Air has to cross the tilting neck of a vacuum floor nozzle through a part that bends 62° and back at every stroke under furniture, while other parts carry the forces. Taking the tilt axis as datum, the air line runs 8.5 mm above it and is straight with the neck lowered. In front, a 33 mm seat has its free end 40.3 mm ahead of the axis and runs into the shoulder of a 35.6 mm duct, at the top 51.6 mm ahead; behind, a 38 mm seat runs from 50 to 81 mm; both have a 0.25 mm bead 4 to 5 mm from the free end, in front on the upper half only. The neck's arms leave 60 mm between them, its shell is 48 mm high inside at 42 mm behind the axis, and a 44 mm wide arch stands 25 mm ahead of the axis. The bore must stay above 24 mm, suction reaches 25 kPa when blocked, and hand assembly should need few loose pieces; 300,000 a year.

Bending easily while resisting collapse calls for deep, round folds in a thin, soft wall. Low-density polyethylene is blow moulded, which forms such folds with no core to strip out; the ends are cut off afterwards.

Ten ribs at 8.3 mm pitch grow from 35.5 to 44 mm across, with a wall of 0.7 mm. The smallest root leaves 27 − 1.4 = 25.6 mm of bore. At full tilt the middle of the folds, 84 mm long when straight, follows an arc of about 57 mm radius and 5 mm of straight, 67 mm in all. The rib tops, up to 22 mm further in, close by (84 − 67 + 22 × 1.08) / 10 = 4.1 mm a rib, and 5.5 mm lies between crests.

The cuffs are 0.9 mm smaller than their seats, so they are stretched by 2.4 to 2.8 %, and grooves inside take the beads. That holds and seals without clamps, and suction presses the cuffs tighter. Wider mouths help them on. Collapse under suction and life in bending remain to be tested.

The part in CadQuery (millimetres):

```python
"""Hose. Z runs rearward along the air line, from a point 8.5 mm above the tilt axis."""

import math
import cadquery as cq

TAPER = 0.011  # of bores and spigots, a side
SIDES = (1, -1)
SLEEVE_START = 50
SLEEVE_D = 38
SEAT_D, SEAT_Z = 33, (-40.3, -58)  # the front seat, from its free end to its root inside the duct
HOSE_D, HOSE_ROOT_D, RIB_PITCH, RIBS, LAST_RIB = (35.5, 44), (27, 29), 8.3, 10, 42  # first and last rib
CREST_W, ROOT_W, FOLD_R = 2.8, 2.4, 0.8  # deep U folds stay round under suction and bend easily
HOSE_Z, HOSE_WALL, GRIP, CUFF_MOUTH = (-51, 63), 0.7, 0.45, 0.8  # the cuffs are stretched by GRIP a side; their mouths are wider than their seats
LEAD_IN, BEAD = [(0, -0.7), (2.5, 0)], [(4, 0.25), (5, 0.25), (5.5, 0)]  # along the seat, height


def about(middle, width):
    return middle - width / 2, middle + width / 2


def post(d, z, slope=TAPER):
    """A round post or bore, d across at the first z, that narrows toward the second."""
    height = abs(z[1] - z[0])
    return cq.Workplane(obj=cq.Solid.makeCone(d / 2, d / 2 - slope * height, height, cq.Vector(0, 0, z[0]), cq.Vector(0, 0, z[1] - z[0])))


def cuff_seat(d, start, end, bead):
    """A seat for the hose, from its free end over lead-in and bead to its root."""
    line = [(d / 2 + TAPER * along + high, start + math.copysign(along, end - start)) for along, high in (*LEAD_IN, *bead, (abs(end - start), 0))]
    return cq.Workplane("XZ").polyline([(0, start), *line, (0, end)]).close().revolve(360, (0, 0, 0), (0, 1, 0))


def bellows(inset):
    """Folds that grow from the front seat to the rear one, between plain ends, inset from their outside."""
    front, rear = (d / 2 - GRIP + HOSE_WALL for d in (SEAT_D, SLEEVE_D))
    roots, crests = [(rear, LAST_RIB + 2.6)], [(front, SEAT_Z[0] + 1)]  # corners, before they are rounded
    for k in range(RIBS):
        root, crest = (first / 2 + (last - first) / 2 * k / (RIBS - 1) for first, last in (HOSE_ROOT_D, HOSE_D))
        z = LAST_RIB - RIB_PITCH * (RIBS - 1 - k)
        roots += [(root, corner) for corner in about(z - RIB_PITCH / 2, ROOT_W)]
        crests += [(crest, corner) for corner in about(z, CREST_W)]
    wave = sorted(roots + crests, key=lambda corner: corner[1])
    ends = HOSE_Z[0] - inset, HOSE_Z[1] + inset
    outline = [(-inset, ends[0]), (front, ends[0]), *wave, (rear, ends[1]), (-inset, ends[1])]  # the inset brings its inner side onto the axis
    half = cq.Face.makeFromWires(cq.Wire.makePolygon([cq.Vector(x, 0, z) for x, z in outline], close=True))
    for corners, radius in ((roots, FOLD_R), (crests, FOLD_R + HOSE_WALL)):
        vertices = half.Vertices()
        half = half.fillet2D(radius, [min(vertices, key=lambda v: math.hypot(v.X - x, v.Z - z)) for x, z in corners])
    profile = half.outerWire()
    if inset:
        profile = profile.offset2D(-inset, "intersection")[0]
    return cq.Workplane("XZ").add(profile).toPending().revolve(360, (0, 0, 0), (0, 1, 0))


def hose_body(inset):
    """The folds and two cuffs. Each cuff follows its seat, with a groove for the bead and a lead-in at the mouth."""
    grow = 2 * (HOSE_WALL - inset)
    body = bellows(inset)
    for d, start, end in ((SEAT_D, SEAT_Z[0], HOSE_Z[0]), (SLEEVE_D, SLEEVE_START, HOSE_Z[1])):
        body = body.union(cuff_seat(d - 2 * GRIP + grow, start, end, BEAD))
    for d, z, way in zip((SEAT_D, SLEEVE_D), HOSE_Z, SIDES):
        body = body.union(post(d + CUFF_MOUTH + grow, (z, z + way * 2), slope=0.5))
    return body


result = hose_body(0).cut(hose_body(HOSE_WALL))
```
